Design the cover for the outer end of a drive wheel's bearing housing on an outdoor robot. It keeps the bearing in and holds the shaft seal against rain and grit. All heights are from the housing's outer face.

The housing is aluminium, 76 mm across, with a 52 mm bore. In it the outer ring of a 6205 bearing ends 3 mm below the face and must be held there against a side force of 700 N from the wheel. Four M4 threads, 10 mm deep, sit on a 65 mm circle. The seal is 32 × 47 × 7 mm and runs on a 32 mm sleeve, in line with the bearing. The wheel hub, 120 mm across, turns 14 mm above the face, and nothing may touch it. We need 120 a year.

The cap has two jobs on one axis, so I turn it from 6061 bar and anodise it. A spigot of 51.9 mm centres it in the 52 mm bore and reaches 3 mm down to the bearing's outer ring. Its bore is 44 mm, which leaves 6 mm round the sleeve.

The seal sits in a 47 mm seat, 7 mm deep, with a chamfer to start it. Behind it a ledge 1.5 mm wide stops it from going further in.

Height is tight. The flange is 9 mm thick: 7 for the seal and 2 under it. M4 cap screw heads add 4 mm, so they end at 13 mm and clear the hub by 1 mm. A flange 1 mm thicker would need sunk heads.

The flange matches the housing at 76 mm. Four 4.5 mm holes take the screws, each of which carries 700 / 4 = 175 N.

The part in CadQuery (millimetres):

```python
"""Seal cap. Its spigot holds the outer bearing against the housing's shoulder."""

import cadquery as cq

CLEAR = {3: 3.4, 4: 4.5, 5: 5.5, 6: 6.6, 8: 9, 10: 11}  # clearance holes, ISO 273
LEAD_IN = 0.8

HOUSING_D = 76
HOUSING_Z = (169, 236)
CAP_HOLES = dict(radius=65 / 2, startAngle=45, angle=360, count=4)
OUTER_BEARING = (52, 15, 218)
SEAL_D = 47
SEAL_W = 7
CAP_T = 9
CAP_BORE = 44

CAP_SPIGOT = (OUTER_BEARING[0] - 0.1, HOUSING_Z[1] - OUTER_BEARING[2] - OUTER_BEARING[1])

(spigot, depth), e = CAP_SPIGOT, LEAD_IN
profile = [
    (CAP_BORE / 2, -depth),
    (spigot / 2 - 0.5, -depth),
    (spigot / 2, 0.5 - depth),
    (spigot / 2, 0),
    (HOUSING_D / 2, 0),
    (HOUSING_D / 2, CAP_T - e),
    (HOUSING_D / 2 - e, CAP_T),
    (SEAL_D / 2 + e, CAP_T),
    (SEAL_D / 2, CAP_T - e),
    (SEAL_D / 2, CAP_T - SEAL_W),
    (CAP_BORE / 2, CAP_T - SEAL_W),
]

result = (
    cq.Workplane("XZ")
    .polyline(profile)
    .close()
    .revolve(360, (0, 0), (0, 1))
    .faces(">Z")
    .workplane(origin=(0, 0, CAP_T))
    .polarArray(**CAP_HOLES)
    .hole(CLEAR[4])
)
```
